Carries the electrical devices of a robot cabinet. It is wired on the bench, then fitted. Datum: plate middle, x right, y up.

- Stands on four M6 spacers at (±200, ±225), 20 mm off the cabinet's wall.
- Enters by a doorway from x = -227 to 230, whose upper right corner is cut along x + y = 462.
- M4 screws, all from the front:
  - power supply: x = -185 and 105, y = -207.5 and -82.5
  - controller: x = -176 and 36, y = 120 and 200
  - braking resistor: x = 160, y = -211 and -69
  - mains filter: x = 90, y = 109 and 211
  - valve block: x = 155, y = 114 and 206
  - small resistor: x = 123, y = -141 and -79
  - device rail: (±200, 15)
- The devices weigh 10 kg, must be earthed through the plate, and ride on fork trucks.
- 100 a year.

Nobody can hold a nut in a 20 mm gap, so each device must come off from the front. The plate therefore carries the threads: eighteen M4, tapped through 4 mm of S235, nearly six turns each. Thinner sheet would need press-in nuts.

Steel also stands the shaking of transport. It is zinc plated rather than painted, so that device cases and earth terminals touch bare metal.

The doorway limits the outline. At 430 x 480 mm the upper right corner lies at x + y = 455, just inside the 462 of the cut corner, and 12 mm or more is free at the sides. The corners are rounded to 5 mm. The laser cuts the outline and the four Ø6.6 holes; the threads are drilled and tapped in a jig.

The part in CadQuery (millimetres):

```python
"""Mounting plate."""

import cadquery as cq

CLEAR = {3: 3.4, 4: 4.5, 5: 5.5, 6: 6.6, 8: 9, 10: 11, 12: 13.5}
MOUNT_W = 430
MOUNT_H = 480
MOUNT_T = 4
MOUNT_POSTS = (200, 225)
RAIL_Y = 15
RAIL_SCREW = 200
CASES = {"Drive supply": (-40, -145, 278, 165, 64), "Robot controller": (-70, 160, 200, 120, 85), "Braking resistor": (160, -140, 50, 130, 45),
         "Mains filter": (90, 160, 50, 90, 45), "Valve block": (155, 160, 44, 80, 50), "Precharge resistor": (123, -110, 16, 50, 16)}


def corners(x, y, at=(0, 0)):
    return [(at[0] + a * x, at[1] + b * y) for a in (-1, 1) for b in (-1, 1)]


EAR = 12


def ear_spots(w, h):
    """Wide cases have an ear at each side, narrow ones above and below."""
    return corners(w / 2 + EAR / 2, h / 2 - 20) if w > 100 else [(0, side * (h / 2 + EAR / 2)) for side in (-1, 1)]


def make_mounting_plate():
    ears = [(x + a, y + b) for x, y, w, h, _ in CASES.values() for a, b in ear_spots(w, h)]
    rail = [(side * RAIL_SCREW, RAIL_Y) for side in (-1, 1)]
    return (
        cq.Workplane("XY")
        .box(MOUNT_W, MOUNT_H, MOUNT_T, centered=(True, True, False))
        .edges("|Z")
        .fillet(5)
        .faces(">Z")
        .workplane(origin=(0, 0, MOUNT_T))
        .pushPoints(corners(*MOUNT_POSTS))
        .hole(CLEAR[6])
        .pushPoints(ears + rail)
        .hole(4)
    )


result = make_mounting_plate()
```
